A single-coil synchronous motor can start either way, but its pump may turn only one way. This part lets the rotor run forward and turns back a backward start.

- It swings on a fixed 2.0 mm steel pin, 10.6 mm from the rotor's axis.
- The rotor has a cam of 3.2 mm base radius with one lug of 4.6 mm radius: a long ramp leads forward, a steep face leads backward.
- It lies on a steel plate. A gear on the same pin stands on it, with a hub of 2.6 mm radius starting 1.2 mm above the plate. The gear's wheel begins at 1.7 mm.
- It must stay where the cam leaves it, in any attitude.
- Backward load: 0.6 N steady, plus the blow of a rotor starting up.
- 500 to 600 cam passes a minute, greased for life.
- 300,000 a year, at very low cost.

The cam itself can set the pawl, if the pawl is a fork round it. The gap between the prongs is 8.1 mm: base radius plus lug radius, with 0.3 mm to spare. When the lug pushes the far prong out, the nose moves 1.1 mm into the lug's path. The steep face then meets the nose end-on, nearly in line with the pin, so the blow does not swing the pawl aside.

Injection-moulded acetal slides well on the cam and can include the spring. The eye is open at the back, and a looped finger 0.8 mm wide closes it. The finger's tip is moulded 0.3 mm inside the pin's surface, so it always rubs. That drag outweighs the pawl's own weight in any attitude, yet the ramp overcomes it easily.

The fork is 1.0 mm thick, and a boss of 1.2 mm carries the gear, so the gear never touches the moving prongs.

The part in FreeCAD (millimetres):

```python
"""Pawl. A fork round the rotor's cam. The lug pushes the far prong out, and so draws the nose on +x into its own path."""

import FreeCAD as App
import Part
from FreeCAD import Vector
import math

CAM_R = 3.2
CAM_LUG_R = 4.6
GEAR_PLAY = 0.1
STOUT_HUB_R = 2.6
PIN_D = 2.0
PAWL_T, PAWL_L, PAWL_EYE_R, PAWL_BOSS_H = 1.0, 9.8, 3.0, 1.2
PRONG_W, FORK_GAP, FORK_DEPTH, FORK_R = 1.2, CAM_R + CAM_LUG_R + 0.3, 5.8, 3.0
SPRING_W, SPRING_LOOP, SPRING_SET = 0.8, 4.4, 0.3  # 0.25 N on the pin drags twenty times what the pawl's weight can turn
SPRING_R = 1.2


def fork_block(x, y, length, width, radius):
    """A block as thick as the pawl, with its two upright edges at x rounded."""
    block = Part.makeBox(length, width, PAWL_T, Vector(x, y, 0))
    edges = [e for e in block.Edges
             if abs(e.CenterOfMass.x - x) < 1e-6 and abs(e.CenterOfMass.z - PAWL_T / 2) < 1e-6]
    return block.makeFillet(radius, edges)


def spring_side(d):
    """One side of the spring finger, d outside its centre line, with its first and last points."""
    near, far = -SPRING_R, SPRING_R - SPRING_LOOP
    m = (SPRING_R + d) * math.sqrt(0.5)
    p = [
        Vector(d, -PIN_D, 0),
        Vector(d, far, 0),
        Vector(near, -SPRING_LOOP - d, 0),
        Vector(far, -SPRING_LOOP - d, 0),
        Vector(-SPRING_LOOP - d, far, 0),
        Vector(-SPRING_LOOP - d, near, 0),
        Vector(far, d, 0),
        Vector(SPRING_SET - PIN_D / 2, d, 0),
    ]
    edges = [
        Part.LineSegment(p[0], p[1]).toShape(),
        Part.Arc(p[1], Vector(near + m, far - m, 0), p[2]).toShape(),
        Part.LineSegment(p[2], p[3]).toShape(),
        Part.Arc(p[3], Vector(far - m, far - m, 0), p[4]).toShape(),
        Part.LineSegment(p[4], p[5]).toShape(),
        Part.Arc(p[5], Vector(far - m, near + m, 0), p[6]).toShape(),
        Part.LineSegment(p[6], p[7]).toShape(),
    ]
    return edges, p[0], p[-1]


outline = Part.makePolygon([
    Vector(0, -STOUT_HUB_R, 0),
    Vector(PAWL_L, -PRONG_W / 2, 0),
    Vector(PAWL_L, FORK_GAP, 0),
    Vector(0, STOUT_HUB_R, 0),
    Vector(0, -STOUT_HUB_R, 0),
])
pawl = Part.Face(outline).extrude(Vector(0, 0, PAWL_T))
pawl = pawl.fuse(fork_block(PAWL_L - FORK_DEPTH - PRONG_W, -PRONG_W / 2,
                            FORK_DEPTH + PRONG_W, FORK_GAP + 2 * PRONG_W, FORK_R + PRONG_W))
pawl = pawl.cut(fork_block(PAWL_L - FORK_DEPTH, PRONG_W / 2, 2 * FORK_DEPTH, FORK_GAP, FORK_R))
pawl = pawl.multiFuse([
    Part.makeCylinder(PAWL_EYE_R, PAWL_T),
    Part.makeCylinder(STOUT_HUB_R, PAWL_BOSS_H),
])

# the eye is open at the back
eye_r = (PIN_D + GEAR_PLAY) / 2
eye = Part.Wire([
    Part.Arc(Vector(0, -eye_r, 0), Vector(eye_r, 0, 0), Vector(0, eye_r, 0)).toShape(),
    Part.LineSegment(Vector(0, eye_r, 0), Vector(-2 * PAWL_EYE_R, eye_r, 0)).toShape(),
    Part.LineSegment(Vector(-2 * PAWL_EYE_R, eye_r, 0), Vector(-2 * PAWL_EYE_R, -eye_r, 0)).toShape(),
    Part.LineSegment(Vector(-2 * PAWL_EYE_R, -eye_r, 0), Vector(0, -eye_r, 0)).toShape(),
])
pawl = pawl.cut(Part.Face(eye).extrude(Vector(0, 0, PAWL_BOSS_H)))

# a spring finger closes it and rubs on the pin, so the pawl stays where the lug leaves it
outer, outer_start, outer_end = spring_side(SPRING_W / 2)
inner, inner_start, inner_end = spring_side(-SPRING_W / 2)
tip = Part.LineSegment(outer_end, inner_end).toShape()
root = Part.LineSegment(inner_start, outer_start).toShape()
spring = Part.Wire(outer + [tip] + inner[::-1] + [root])
pawl = pawl.fuse(Part.Face(spring).extrude(Vector(0, 0, PAWL_T)))

result = pawl.removeSplitter()
Part.show(result)
```
